An underwater vehicle is trimmed by adding small weights until it just floats. Please design the weight. One step should be 20 to 30 g, weighed in water.

The weights stack on the flat foot of the tail fin, which is 98 mm wide and 18 mm from its front edge to the bend where the fin rises. Two M4 screws hold the stack, 14 mm ahead of the bend and 43 mm each side of the middle. To correct a list, the same weight must also hang from a single M4 screw elsewhere, in balance.

Each vehicle leaves with two, so 800 a year, and sea water takes more. They are wet with salt water and handled with cold fingers.

Steel packs the weight into a thin stack, and stainless 316 stands the salt, so each weight is a flat plate, laser-cut and painted.

I use the whole foot, 18 × 98 mm, so the stack stays low and lines up by eye. Two 4.5 mm holes match the fin's screws. A third, of the same size, lies in the middle of the plate for the single screw used against a list.

Thickness sets the step. At 2 mm the plate has a volume of 3.4 cm³. Steel weighs about 7 g/cm³ more than the water it displaces, which gives 24 g, in the middle of the range. The corners have a radius of 1 mm. The laser leaves the edges round both faces sharp, with a burr that can cut cold, wet fingers and wears through the paint. So all of them, the holes' too, are deburred and broken before the plate is painted. I draw the break at 0.25 mm, and 0.2 to 0.3 mm will do. It takes only 0.02 cm³, so the step stays at 24 g.

The part in build123d (millimetres):

```python
"""Trim plate. As large as the fin's foot, and held by its screws; the middle hole is for the single screw elsewhere on the vehicle that holds a plate against a list."""

from build123d import *

HALF_GAP = 38
LUG_X = 63
LUG_T = 10
LUG_SCREW_X = 49
TRIM_T = 2
EDGE_BREAK = 0.25  # 0.2 to 0.3 will do; deburred and broken before painting
FIN_W = 98
FIN_FOOT = 18
FIN_SCREWS = [(LUG_SCREW_X - LUG_X, side * (HALF_GAP + LUG_T / 2)) for side in (-1, 1)]

with BuildPart() as plate:
    with BuildSketch():
        with Locations((-FIN_FOOT / 2, 0)):
            RectangleRounded(FIN_FOOT, FIN_W, 1)
        with Locations(*FIN_SCREWS, (-FIN_FOOT / 2, 0)):
            Circle(2.25, mode=Mode.SUBTRACT)
    extrude(amount=TRIM_T)
    chamfer(plate.edges().group_by(Axis.Z)[0] + plate.edges().group_by(Axis.Z)[-1], EDGE_BREAK)  # round both faces, the holes' edges too

result = plate.part
```
